The 2 mm faceplate of a breaker's drive is held at four points by supports on the drive's side plates, two on the left plate and two on the right, always on the plate's right-hand face. Each fixing hole in the faceplate is 9 mm wide and lies 52 mm to the right of that plate face; the back of the faceplate is 3 mm ahead of the side plate's front edge. Behind two of the corners a rivet head, 5.3 mm across, stands 15 or 17 mm from the plate face and 8 or 7 mm below the fixing hole's middle. Someone who leans on a push button with 250 N loads the worst corner with about 90 N toward the rear, and the works needs 1,600 supports a year.

All four corners have the same 52 mm offset to the same side, so one angle bracket can serve them all. It is laser cut from 4 mm S235, bent once, tapped, and welded to the side plate.

One leg is 34 mm long. It bridges the 3 mm gap to the faceplate, and beyond the bend 26 mm lie flat against the side plate for the weld. The other leg runs 65 mm along the back of the faceplate, with an M8 thread at 52 mm for a stud.

A notch in the lower edge, from 11 to 21 mm out and up to 3 mm below the stud's axis, clears either rivet head by about 1.4 mm. Cutting it in every piece avoids a second version.

The notch is the weak place, with 15 × 4 mm left. There 90 N on a lever of 41 mm gives 90 × 41 / 40 = 92 MPa, well under the steel's 235.

The part in FreeCAD (millimetres):

```python
"""Face bracket."""

import math

import FreeCAD as App
import Part
from FreeCAD import Vector

M8 = 8
FACE_STUDS = [(x, z) for x in (-14, 162) for z in (465, 679)]
PLATE_T = 6
LEFT_PLATE_X = -72
LEFT_IN = LEFT_PLATE_X + PLATE_T
BRACKET_T, BRACKET_H, BRACKET_LEG, BRACKET_END, BRACKET_NOTCH = 4, 24, 34, 13, (11, 21, -16, -3)

stud = FACE_STUDS[0][0] - LEFT_IN
length = stud + BRACKET_END
z0 = -BRACKET_H / 2

# the inside radius is one thickness
r_in = BRACKET_T
r_out = r_in + BRACKET_T
mid_in = r_out - r_in * math.sqrt(0.5)
mid_out = r_out - r_out * math.sqrt(0.5)

a = Vector(0, BRACKET_LEG, z0)
b = Vector(0, r_out, z0)
c = Vector(r_out, 0, z0)
d = Vector(length, 0, z0)
e = Vector(length, BRACKET_T, z0)
f = Vector(r_out, BRACKET_T, z0)
g = Vector(BRACKET_T, r_out, z0)
h = Vector(BRACKET_T, BRACKET_LEG, z0)
section = Part.Wire([
    Part.LineSegment(a, b).toShape(),
    Part.Arc(b, Vector(mid_out, mid_out, z0), c).toShape(),
    Part.LineSegment(c, d).toShape(),
    Part.LineSegment(d, e).toShape(),
    Part.LineSegment(e, f).toShape(),
    Part.Arc(f, Vector(mid_in, mid_in, z0), g).toShape(),
    Part.LineSegment(g, h).toShape(),
    Part.LineSegment(h, a).toShape(),
])
part = Part.Face(section).extrude(Vector(0, 0, BRACKET_H))

hole = Part.makeCylinder(M8 / 2, BRACKET_T + 2, Vector(stud, -1, 0), Vector(0, 1, 0))
part = part.cut(hole)

# clears a rivet of the faceplate
u0, u1, v0, v1 = BRACKET_NOTCH
notch = Part.makeBox(u1 - u0, BRACKET_T + 2, v1 - v0, Vector(u0, -1, v0))
notch = notch.makeFillet(3, [edge for edge in notch.Edges if edge.BoundBox.YLength > 1])
part = part.cut(notch)

result = part
Part.show(result)
```
